- Job: a target on a girder that tells a travelling car's proximity switch where the car is. Two mark the ends of travel; two mark the working stations.
- Datum: the rail's centre line and the girder's flat top.
- Switch: M18, inductive, 8 mm range, facing down. Its axis is 70 mm inboard of the rail and its face 44 mm above the girder.
- An end switch must stay on from its trip point until the car meets its buffer, up to 270 mm later.
- A station target needs an edge well before the stop, where the travel count is set anew.
- Room: wheel flanges and guide shoes reach 50 mm inboard of the rail's centre; the girder ends at 100 mm, with its edge rounded to 24.
- No load. Clay dust, damp.
- 80 a year.

The switch needs nothing but a piece of plain steel at the right height, so I saw flat bar and weld it to the girder. S235 is magnetic, as an inductive switch likes, and takes the girder's paint.

Standing on edge, a 20 x 40 bar puts its top 4 mm under the switch, half the switch's range. The 20 mm width covers the 18 mm face. Centred under the switch, the bar lies 60 to 80 mm inboard of the rail, so 10 mm stays free beside the passing shoes. Its outer 4 mm lies over the girder's rounded edge, where the weld fills the small gap.

Length follows from the overrun: 300 mm covers the 270 with 30 to spare. Centred on a station, the same length puts an edge 150 mm before the stop. One size therefore serves all four places, with two saw cuts and no holes.

CAD program (build123d, mm):

```python
"""Limit cam, drawn standing on one end, with the origin in the middle of that end.
On the girder z runs along the rail, x across it and y up: the girder's top is at y = -20, the rail's centre line 70 to one side in x."""

import functools
from build123d import *

CAM = (20, 40, 300)
S235 = "mild steel S235"
GREY = "#a4a8aa paint"
ON_BASE = (Align.CENTER, Align.CENTER, Align.MIN)
PIECES = {}


def listed(**entry):
    """Enters the piece that a make_ function builds in the parts list."""
    def enter(make):
        cached, folder = functools.cache(make), make.__name__.removeprefix("make_")
        cached.piece = folder.replace("_", " ").capitalize()
        PIECES[cached.piece] = entry if "bought" in entry else {"folder": folder, **entry}
        return cached
    return enter


def made(material, finish, **more):
    return listed(material=material, finish=finish, **more)


def bar(w, h, length):
    with BuildPart() as flat:
        Box(w, h, length, align=ON_BASE)
    return flat.part


@made(S235, GREY)
def make_limit_cam():
    return bar(*CAM)


result = make_limit_cam()
```
